- Two forks carry a paper reel between their sloping sides, and the reel pushes them apart. This part keeps them from spreading.
- Both forks are welded to the front of an upright heel plate: 1,040 mm wide, 351 mm high, 25 mm thick. They stand at its ends and reach 1,646 mm forward.
- Load: 6.4 kN outward on each fork, 0.8 m ahead of the plate.
- Behind the heel plate stand four upright hangers, from 290 to 315 and from 400 to 425 mm off the middle. Their lower ends may rest on this part.
- Nothing may hang below the heel plate's lower edge.
- A carriage moves across 79 mm above that edge. Behind the plate 200 mm is free.
- 40 a year.

Each fork turns the heel plate's end with 6.4 × 0.8 = 5.1 kN m about a vertical axis. The plate is weak that way: alone it would let the fork tips move out by about 35 mm each.

A level rib behind it works on edge. At 15 × 130 mm it is six times as stiff as the plate even alone, and stiffer still when welded to it. In the middle it would see 121 MPa by itself. Just outside the outer hangers it is 106 mm deep, and the figure is 182 MPa before the heel plate takes its share.

From there it tapers to 20 mm at the ends. It lies level with the plate's lower edge, behind the forks' soles, and stays 64 mm below the carriage. The hangers stand on it and are welded down. The part is cut flat from 15 mm S355.

CAD program (FreeCAD, mm):

```python
"""Heel rib."""

import math

import FreeCAD as App
import Part
from FreeCAD import Vector

LUG_T = 15
BACK_T = 20
HANGER_Y = (290, 400)
HANGER_T = 25
FORK_OUT = 520
RIB_W = 130


def outline(corners):
    """A polygon face in the XY plane; a third number rounds that corner."""
    points = [Vector(c[0], c[1], 0) for c in corners]
    bends = []  # start, middle and end of each corner
    for i, c in enumerate(corners):
        p = points[i]
        if len(c) > 2 and c[2]:
            r = c[2]
            u = (points[i - 1] - p).normalize()
            v = (points[(i + 1) % len(points)] - p).normalize()
            half_angle = u.getAngle(v) / 2
            t = r / math.tan(half_angle)
            middle = p + (u + v).normalize() * (r / math.sin(half_angle) - r)
            bends.append((p + u * t, middle, p + v * t))
        else:
            bends.append((p, p, p))
    edges = []
    for i, (start, middle, end) in enumerate(bends):
        edges.append(Part.LineSegment(bends[i - 1][2], start).toShape())
        if start != end:
            edges.append(Part.Arc(start, middle, end).toShape())
    return Part.Face(Part.Wire(edges))


def about_x(half):
    """An outline that is symmetric about the X axis, from its upper half."""
    return [*half, *((c[0], -c[1], *c[2:]) for c in reversed(half))]


profile = outline(about_x([
    (0, FORK_OUT),
    (BACK_T, FORK_OUT),
    (RIB_W - 24, HANGER_Y[1] + HANGER_T + 8, 30),
    (RIB_W, HANGER_Y[0] + HANGER_T, 100),
]))
rib = profile.extrude(Vector(0, 0, LUG_T))

result = rib
Part.show(result)
```
